Fingers pull this part back to unlock a telescopic handle, and a spring returns it. Datum: the front end of the 12.5 mm handle tube, measured rearward, with the part at rest.

- Lock ball, 3 mm, at 4.2 mm: its outermost point is 6.25 mm from the axis when locked and 6.85 mm when free. It must be held down at rest and free after a 3.5 mm pull.
- Front stop: a 1 mm wire ring on the tube at 1.5 mm, 13.5 mm outside.
- Spring: 14.8 mm outside, between this part at 5.0 mm and a washer at 15.8 mm. The washer is 14.9 mm across and should guide the rear end. Force 12 to 16 N.
- Front cap: 15.78 mm spigot, 2.4 mm long, which must stay in for good; its shoulder lies at −2.7 mm.
- The grip begins at 28.5 mm.
- Oily fingers, from any side.
- 50,000 a year.

Everything here is round, so it is turned from thick tube in free-cutting 11SMnPb30.

The inside does the work. A 12.65 mm land covers the locked ball with 0.075 mm to spare. Ahead of it a 14 mm recess gives the freed ball 0.15 mm. The 45° taper between them rests on the front ring, and on release it presses the ball back down. Land and recess are case hardened, since the ball rubs there.

Behind the land, a 15.1 mm bore holds the spring and runs over the washer. The front seat is 15.7 mm for a firm press on the cap's spigot; it stays free of chrome so that the fit holds.

The outside is 17.5 mm across and 20.2 mm long. Six grooves at 1.5 mm pitch, 0.35 mm deep, give oily fingers a hold and still leave about 0.85 mm of wall over the spring. Chrome covers the rest.

The part in CadQuery (millimetres):

```python
"""Collar. z runs rearward from its front face, which lies 2.7 mm ahead of the tube's front end at rest."""

import math
import cadquery as cq

COLLAR_X = -80.5
COLLAR_D = 17.5
COLLAR_L = 22
COLLAR_TRAVEL = 3.5
CAP_L = 1.8
RIBS, RIB_PITCH, RIB_FIRST, RIB_DEPTH, RIB_COVE, RIB_CREST = 6, 1.5, 10.8, 0.35, 0.5, 0.4
CAP_WALL = 1
CAP_SEAT = 15.7
CAP_SPIGOT = 2.4
RECESS_D, LAND_D, SPRING_ROOM_D, LAND_END = 14, 12.65, 15.1, 7.7
TUBE_D = 12.5
TUBE_X = COLLAR_X - CAP_WALL - COLLAR_TRAVEL
CHAMFER, REAR_CHAMFER = 0.3, 0.4
RING_WIRE = 1
RINGS = (1.5, 17)
SLEEVE_X = COLLAR_X - CAP_L
LAND_START = SLEEVE_X - TUBE_X + RINGS[0] + RING_WIRE / math.sqrt(2) - (LAND_D - TUBE_D) / 2

r, end = COLLAR_D / 2, COLLAR_L - CAP_L

# Each cove runs tangentially into the rounded crests on either side
cove_x = r - RIB_DEPTH + RIB_COVE
crest_dx = cove_x - (r - RIB_CREST)
crest_dz = math.sqrt((RIB_COVE + RIB_CREST) ** 2 - crest_dx ** 2)
share = RIB_COVE / (RIB_COVE + RIB_CREST)
joint_x, joint_dz = cove_x - share * crest_dx, share * crest_dz

wall = cq.Workplane("XZ").moveTo(r - CHAMFER, 0).lineTo(r, CHAMFER)
for k in range(RIBS):
    z = RIB_FIRST + k * RIB_PITCH
    wall = (
        wall.lineTo(r, z - crest_dz)
        .tangentArcPoint((joint_x, z - joint_dz), relative=False)
        .threePointArc((r - RIB_DEPTH, z), (joint_x, z + joint_dz))
        .tangentArcPoint((r, z + crest_dz), relative=False)
    )

result = (
    wall.lineTo(r, end - REAR_CHAMFER)
    .lineTo(r - REAR_CHAMFER, end)
    .lineTo(SPRING_ROOM_D / 2, end)
    .lineTo(SPRING_ROOM_D / 2, LAND_END)
    .lineTo(LAND_D / 2, LAND_END)
    .lineTo(LAND_D / 2, LAND_START)
    .lineTo(RECESS_D / 2, LAND_START - (RECESS_D - LAND_D) / 2)
    .lineTo(RECESS_D / 2, CAP_SPIGOT + 0.2)
    .lineTo(CAP_SEAT / 2, CAP_SPIGOT + 0.2)
    .lineTo(CAP_SEAT / 2, 0.3)
    .lineTo(CAP_SEAT / 2 + 0.1, 0)
    .close()
    .revolve(360, (0, 0, 0), (0, 1, 0))
)
```
